The ring finger of a prosthetic hand needs a soft gripping face on its glass-filled nylon tip. Measured from the finger's last joint, the tip leaves its palm side open from about 10.5 mm to its end at 42 mm, with a lengthwise groove about 7 mm wide in which a fin about 2 mm thick stands; the fin rises 4 mm above the seam and has four 2 mm cross holes between 17.5 and 34 mm. Expect pushes of 32 N at 36 mm, sideways drag from handles, skin grease and washing, on 500 hands a year.

Drag from a handle tries to peel the pad off, and that decides how it is made. Silicone grips well and bears grease and washing, but it bonds weakly to nylon. So it is moulded straight onto the tip, which is plasma treated and primed first, and it flows through the fin's holes.

Each 2 mm plug has to shear on both sides of the fin. Four of them give 4 x 2 x 3.1 = 25 mm2 of silicone that must tear before the pad lifts, even if the primer fails.

The pad fills the groove and runs flush with the nylon at the seam, so there is no edge to catch. Its outside carries on the rounded shape of the fingertip and closes round the end. At least 2.4 mm of silicone covers the fin, so that a firm pinch still feels soft.

The model, in build123d:

```python
"""Ring finger pad."""

import functools
import math
from bisect import bisect
from itertools import accumulate
from build123d import *

DISTAL = {"index": (50, 1.2), "middle": (52, 1), "ring": (42, 0.85), "little": (36.5, 0.85)}  # length, share of the middle one's curl
LINK_LIP = 2
FORK_GAP = 9.6
TONGUE_W = 9.2
CUTTER_R = 1.7  # corner radius of the tip's heels, behind the joint
FINGERTIP = [(-6, 7, -5.3, 0, 8.2, 3, 3), (14, 7, -5.2, 0, 8, 3, 2.6), (24, 6.9, -3.8, 1, 8, 2.8, 2.4),
             (34, 6.8, -0.8, 3.8, 11.2, 2.7, 2.3), (44, 6.8, 3.8, 8, 16, 2.7, 2.2), (52, 6.6, 8.4, 12, 19.6, 2.7, 2.2)]
TIP_DOME, NAIL_L, NAIL_R, TIP_SEAM, KEEL_W = 8, 10.5, 14, 0.4, 7
FIN_T, FIN_H, FIN_SHORT_OF, KEY_D, KEY_H, KEY_FROM, KEYS = 2.4, 4.4, 5, 2, 1.9, 17.5, 4
ROOT_R, ROOT_SLOT_W, ROOT_SLOT_TOP, ROOT_FLOOR, PAD_NOTCH = 4.1, 4.8, 9.3, -3.9, (1.4, 6.4, 25)  # the notch over the eye: diameter, y, flare
SPRING_ROOM_W, SPRING_ROOM_TOP = 6.7, 4.4
NOTCHES = [(7, 9.2), (10.2, 12.9)]  # side notches of the distal piece, from and to
EYE_PIN = (5.5, 7)
DRAFT = 1.5
X, Y, Z = Vector(1, 0, 0), Vector(0, 1, 0), Vector(0, 0, 1)
CUT, KEEP = Mode.SUBTRACT, Mode.INTERSECT


def polar(r, degrees):
    return r * math.cos(math.radians(degrees)), r * math.sin(math.radians(degrees))


def closed(corners):
    """A face from corners that are each a point, or the three points of an arc, with lines between them."""
    edges = []
    for corner, following in zip(corners, corners[1:] + corners[:1]):
        if len(corner) == 3:
            edges.append(Edge.make_three_point_arc(*corner))
        if (following[0] - corner[-1]).length > 1e-6:
            edges.append(Edge.make_line(corner[-1], following[0]))
    face = Face(Wire(edges))
    return face if face.normal_at().Z > 0 else -face


def outline(points):
    """A sketch through corners (u, v) or (u, v, fillet radius)."""
    corners = []
    for before, point, after in zip(points[-1:] + points[:-1], points, points[1:] + points[:1]):
        p = Vector(*point[:2])
        if len(point) == 2:
            corners.append([p])
            continue
        a, b = (Vector(*before[:2]) - p).normalized(), (Vector(*after[:2]) - p).normalized()
        half, r = math.acos(a.dot(b)) / 2, point[2]
        corners.append([p + a * (r / math.tan(half)), p + (a + b).normalized() * (r / math.sin(half) - r), p + b * (r / math.tan(half))])
    return closed(corners)


def lobes(circles):
    """A sketch that runs anticlockwise round circles (u, v, r): r is 0 at a sharp corner and negative in a hollow."""
    normals, corners = [], []
    for (u, v, r), (u2, v2, r2) in zip(circles, circles[1:] + circles[:1]):
        normals.append(math.degrees(math.atan2(v2 - v, u2 - u) - math.acos((r - r2) / math.hypot(u2 - u, v2 - v))))
    for (u, v, r), a, b in zip(circles, normals[-1:] + normals[:-1], normals):
        turn = (b - a) % 360 - 360 * (r < 0)
        corners.append([Vector(u, v) + Vector(*polar(r, a + turn * k / 2)) for k in range(3 if r else 1)])
    return closed(corners)


def oblong(u0, v0, u1, v1, r=None):
    return outline([(*p, r) if r else p for p in ((u0, v0), (u1, v0), (u1, v1), (u0, v1))])


def across(sketch, x0, x1=None):
    """A (y, z) sketch extruded from x0 to x1, or x0 wide about the middle."""
    x0, x1 = (-x0 / 2, x0 / 2) if x1 is None else (x0, x1)
    return Solid.extrude(Plane.YZ.offset(x0) * sketch, X * (x1 - x0))


def deep(sketch, y0, y1, taper=0):
    """An (x, z) sketch extruded from y0 to y1, narrowing by taper degrees."""
    face = Plane.XZ.offset(-y0) * sketch
    return Solid.extrude_taper(face if y1 < y0 else -face, Y * (y1 - y0), taper) if taper else Solid.extrude(face, Y * (y1 - y0))


def upright(sketch, z0, z1):
    return Solid.extrude(Plane.XY.offset(z0) * sketch, Z * (z1 - z0))


def rod(at, along, d, length, draft=0):
    """A cylinder, or with draft a cone that widens on its way."""
    plane = Plane(at, z_dir=along)
    return Solid.make_cone(d / 2, d / 2 + length * math.tan(math.radians(draft)), length, plane) if draft else Solid.make_cylinder(d / 2, length, plane)


def hole(at, along, d, depth, draft=0):
    add(rod(at, along, d, depth, draft), mode=CUT)


def between(rows, z):
    """The row at z, on curves that pass through the given rows and never overshoot them."""
    rates = [[(v - u) / (b[0] - a[0]) for u, v in zip(a, b)] for a, b in zip(rows, rows[1:])]
    slopes = [rates[0], *([2 * p * q / (p + q) if p * q > 0 else 0 for p, q in zip(a, b)] for a, b in zip(rates, rates[1:])), rates[-1]]
    k = min(max(bisect([r[0] for r in rows], z) - 1, 0), len(rows) - 2)
    h = rows[k + 1][0] - rows[k][0]
    t = (z - rows[k][0]) / h
    return [(1 + 2 * t) * (1 - t) ** 2 * a + t * (1 - t) ** 2 * h * p + t * t * (3 - 2 * t) * b + t * t * (t - 1) * h * q
            for a, b, p, q in zip(rows[k], rows[k + 1], slopes[k], slopes[k + 1])]


def crown(f, n):
    """Height of a unit arch of fullness n at f, from -1 to 1."""
    return max(1 - abs(f) ** n, 0) ** (1 / n)


@functools.cache
def stations(count, height, n):
    """Places from -1 to 1 at even steps along an arch."""
    fine = [-math.cos(k * math.pi / 2000) for k in range(2001)]
    run = [0, *accumulate(math.hypot(b - a, height * (crown(b, n) - crown(a, n))) for a, b in zip(fine, fine[1:]))]
    spots = [(bisect(run, s := run[-1] * k / count) - 1, s) for k in range(1, count)]
    return [-1, *(fine[i] + (fine[i + 1] - fine[i]) * (s - run[i]) / (run[i + 1] - run[i]) for i, s in spots), 1]


def spline(points, periodic=False):
    return Edge.make_spline(points, periodic=periodic, parameters=list(range(len(points) + periodic)))


def digit(rows, dome, wall=0.0):
    """A fingertip or thumb along z, closed by a dome; with wall, the room inside it."""
    start, neck, wires = rows[0][0] - bool(wall), rows[-1][0] - dome, []
    count = round((neck - start) / 2.4)
    levels = [(start + (neck - start) * k / count, 1) for k in range(count)]
    levels += [(neck + polar(dome - wall, a)[1], polar(1, a)[0]) for a in range(0, 85, 14)]
    for z, f in levels:
        row, ahead = between(rows, z), between(rows, z + 0.1)
        half, mid, edges = (row[1] - wall) * f, row[3], []
        for k, n, side in ((2, row[5], -1), (4, row[6], 1)):
            high = (abs(row[k] - mid) - wall * math.hypot(1, (ahead[k] - row[k]) / 0.1)) * f
            lean = high * math.tan(math.radians(2 * DRAFT))
            edges.append(spline([Vector(side * s * (half - lean * crown(s, n)), mid + side * high * crown(s, n), z) for s in stations(12, 1, 2.5)]))
        wires.append(Wire(edges))
    return Solid.make_loft(wires)


def tip_rows(name):
    """The middle fingertip's rows, shortened and curled more or less beyond the root."""
    (length, curl), root = DISTAL[name], FINGERTIP[1]
    stretch = (length - root[0]) / (FINGERTIP[-1][0] - root[0])
    return FINGERTIP[:2] + [(root[0] + (r[0] - root[0]) * stretch, r[1], *(y - (r[3] - root[3]) * (1 - curl) for y in r[2:5]), *r[5:]) for r in FINGERTIP[2:]]


def row_line(rows, column, offset, z0, z1):
    """Points (y, z) along one column of a digit's rows."""
    return [Vector(between(rows, z)[column] + offset, z) for z in (z0 + (z1 - z0) * k / 16 for k in range(17))]


def before(line, first=()):
    """All that lies on the palm side of a line (y, z)."""
    corners = [line[-1], Vector(60, line[-1].Y), *(Vector(*p) for p in first or [(60, line[0].Y)]), line[0]]
    return Face(Wire([spline(line), *(Edge.make_line(a, b) for a, b in zip(corners, corners[1:]))]))


def wedge(width, y0, y1):
    """The corners (x, y) of an outline, width across at y0, that narrows by the draft toward y1."""
    less = abs(y1 - y0) * math.tan(math.radians(1))
    return [(width / 2, y0), (width / 2 - less, y1), (less - width / 2, y1), (-width / 2, y0)]


def root_slot():
    """Room for the spring and the coupling link's eye; its lower part opens on the back."""
    side = outline([(10, -8), (10, ROOT_SLOT_TOP + 0.1), (ROOT_FLOOR, ROOT_SLOT_TOP - 0.2), (ROOT_FLOOR, 0.9), (-7, 0.7), (-7, -7)])
    coils = outline([(10, -7), (10, SPRING_ROOM_TOP + 0.25), (ROOT_FLOOR, SPRING_ROOM_TOP), (ROOT_FLOOR, -7)])
    slot, room = (across(view, 10) & upright(outline(wedge(width, 10, -8)), -10, 20) for view, width in ((side, ROOT_SLOT_W + 0.2), (coils, SPRING_ROOM_W)))
    return slot + room


@functools.cache
def fingertip(name):
    """The distal piece and its pad as one."""
    rows, length = tip_rows(name), DISTAL[name][0]
    tongue = lobes([(0, 0, ROOT_R), (EYE_PIN[0], EYE_PIN[1] - 0.5, 2.4), (8, 12, 0), (-7, 12, 0), (-7, -0.8, 0), (-4, -1.1, 0)])
    full = across(outline([(-9, 6), (0, 5.8), (12, 10), (40, 10), (40, 70), (-9, 70)]), 30)
    heels = deep(oblong(-FORK_GAP / 2, -LINK_LIP, FORK_GAP / 2, ROOT_R, CUTTER_R), 0, -7)
    cheeks = upright(outline(wedge(TONGUE_W, 0, 12) + wedge(TONGUE_W, 0, -12)[2:0:-1]), -10, 20)
    root = Vector(0, between(rows, length - NAIL_L)[2] + 0.4, length - NAIL_L)
    along = (Vector(0, rows[-1][3] - 2, length) - root).normalized()
    nail = upright(oblong(-10, -10, 10, rows[-1][3] - 1), root.Z, length + 1) - rod(root + along.cross(X) * NAIL_R - along * 20, along, 2 * NAIL_R, 60)
    with BuildPart() as tip:
        add(digit(rows, TIP_DOME))
        add(full + ((across(tongue, 20) + heels) & cheeks), mode=KEEP)
        add([root_slot(), nail], mode=CUT)
        hole((0, PAD_NOTCH[1], ROOT_SLOT_TOP), Y, PAD_NOTCH[0], 2.5, PAD_NOTCH[2])
        for k, (z0, z1) in enumerate(NOTCHES):
            for side in (-1, 1):
                notch = outline([(-7, z0 - 0.1), (-0.3, z0 + (0.1 if k else 1)), (-0.3, z1 - 0.1), (-7, z1 + 0.1)])
                add(across(notch, side * 4.3, side * 9) - cheeks, mode=CUT)
    return tip.part


def keel(name):
    """The groove in the distal piece that keys the pad."""
    floor = row_line(tip_rows(name), 2, 2, 12, DISTAL[name][0] - TIP_DOME)
    return across(before(floor, [(60, 11)]), 20) & upright(outline(wedge(KEEL_W + 0.4, 20, -6)), 0, 60)


def fin(name):
    end = DISTAL[name][0] - FIN_SHORT_OF
    blade = across(outline([(-6, 8), (20, 8), (20, end), (-6, end + 0.5)]), 10) & upright(outline(wedge(FIN_T, -6, 20)), 0, 60)
    return blade - across(before(row_line(tip_rows(name), 3, FIN_H, 7, end + 1)), 10)


def pad_keys(name):
    """The cross holes (y, z) of the fin."""
    pitch = (DISTAL[name][0] - TIP_DOME - KEY_FROM) / (KEYS - 1)
    return [(between(tip_rows(name), z)[3] + KEY_H, z) for z in (KEY_FROM + k * pitch for k in range(KEYS))]


@functools.cache
def pad_room(name):
    """What the soft pad takes of a fingertip: the palm side and the keel, round the fin."""
    return across(before(row_line(tip_rows(name), 3, TIP_SEAM, 14.5, DISTAL[name][0] + 1), [(60, 9), (11, 9)]), 30) + keel(name) - fin(name)


name = "ring"

with BuildPart() as pad:
    add(fingertip(name))
    add(pad_room(name), mode=KEEP)
    add([rod((-FIN_T, *at), X, KEY_D, 2 * FIN_T) for at in pad_keys(name)])

result = pad.part
```
